In a tote robot's lifting carriage, this part joins two steel arms, 50 mm high with inner faces 598 mm apart, and carries the turning fork. From the turning axis, with y toward the mast, it takes twelve M8 screws on a 187 mm circle, M8 stop bolts at (±121, -89) and (-152, -95), and an M4 cable clip at (-136, 0); two cables of 9 and 8 mm pass through its middle. A fixed gear of 254 mm diameter lies on it, a pinion swings round the gear's mast side, 3 mm above the bed and up to 177 mm from the axis, the load is 95 kg plus 330 N m of sideways tilt, and 300 are made a year.

The bed has to be flat under the gear and stiff between the arms, so I bend a channel from 8 mm S235 with both flanges up. They are 50 mm high, like the arms they are welded to.

The pinion fixes the rear flange: its inner face stands 182 mm from the axis, 5 mm beyond the pinion's path. The bend below it, with its 10 mm inner radius, comes closer: it clears the pinion's lower edge by 1.4 mm, and by 0.8 mm if the flange stands 1 mm too far in. In front only the gear has to clear, so that flange comes in to 142 mm.

A 100 mm bore lets the cables through. Two windows of 103 x 200 mm beside the gear take out 2.5 kg. At the windows the loaded side sees about 1,010 N x 144 mm = 145 N m, and the section's 10,000 mm³ keep that to 15 MPa.

The 8 mm also gives the M8 screws a full thread. All threads are cut after the arms are welded on.

The model, in CadQuery:

```python
"""Carriage bed."""

import math
import cadquery as cq

SIDES = (1, -1)  # near, far


def polar(radius, angle, centre=(0, 0)):
    return centre[0] + radius * math.cos(math.radians(angle)), centre[1] + radius * math.sin(math.radians(angle))


def circle_of(diameter, count, first=0):
    return [polar(diameter / 2, first + 360 * k / count) for k in range(count)]


COVER_T = 2
DECK_Z = 128
COLUMN_X = 326
OVERRUN = 12
RAIL_GROOVE = (20.2, 2)
RAIL_X = COLUMN_X + RAIL_GROOVE[1]
RAIL_20 = dict(top=30)  # ISO 12090-1 size 20
SHIM = 1
CHEEK_OUT = RAIL_X - RAIL_20["top"]
ARM_IN = CHEEK_OUT + SHIM
ARM_FOOT = DECK_Z + COVER_T + OVERRUN + 2
ARM_Z = (ARM_FOOT, ARM_FOOT + 50)
BED_T, BED_R, BED_Y, BED_BORE = 8, 10, (-670, -330), 100
BED_CLIP_X = -136
SLEW_Y = -520
SLEW_STOP = 95
MODULE = 2
RING_TEETH = 125
PINION_TEETH = 25
PINION_Y = MODULE * (RING_TEETH + PINION_TEETH) / 2
SLEW_BEARING = dict(outer=circle_of(187, 12, 15))
SLEW_POST_ANGLE, SLEW_POST, SLEW_BUFFER = 25, (14, 22), (20, 46)
SLEW_BUFFER_ANGLE = SLEW_STOP + SLEW_POST_ANGLE + 2 * math.degrees(math.asin((SLEW_POST[0] + SLEW_BUFFER[0]) / 4 / PINION_Y))
SLEW_BUFFERS = [polar(PINION_Y, 90 + s * SLEW_BUFFER_ANGLE) for s in SIDES]
SLEW_SWITCH_AT = (-152, -95)


def make_carriage_bed():
    """A channel welded between the arms; origin under the slew axis."""
    front, back = (y - SLEW_Y for y in BED_Y)
    depth = ARM_Z[1] - ARM_Z[0]
    inside = (
        cq.Workplane("XY", origin=(0, front + BED_T, BED_T))
        .box(2 * ARM_IN, back - front - 2 * BED_T, depth - BED_T, centered=(True, False, False))
        .edges("|X and <Z")
        .fillet(BED_R)
    )
    window_in, window_out = 160, CHEEK_OUT - 35
    windows = (
        cq.Workplane("XY")
        .pushPoints([(s * (window_in + window_out) / 2, (front + back) / 2) for s in SIDES])
        .rect(window_out - window_in, back - front - 140)
        .extrude(BED_T)
        .edges("|Z")
        .fillet(20)
    )
    return (
        cq.Workplane("XY", origin=(0, front, 0))
        .box(2 * ARM_IN, back - front, depth, centered=(True, False, False))
        .edges("|X and <Z")
        .fillet(BED_R + BED_T)
        .cut(inside)
        .cut(windows)
        .copyWorkplane(cq.Workplane("XY", origin=(0, 0, BED_T)))
        .pushPoints([(0, 0)])
        .hole(BED_BORE, BED_T)
        # threads right through, drawn at their major diameter
        .pushPoints(SLEW_BEARING["outer"] + SLEW_BUFFERS + [SLEW_SWITCH_AT])
        .hole(8, BED_T)
        .pushPoints([(BED_CLIP_X, 0)])
        .hole(4, BED_T)
    )


result = make_carriage_bed()
```
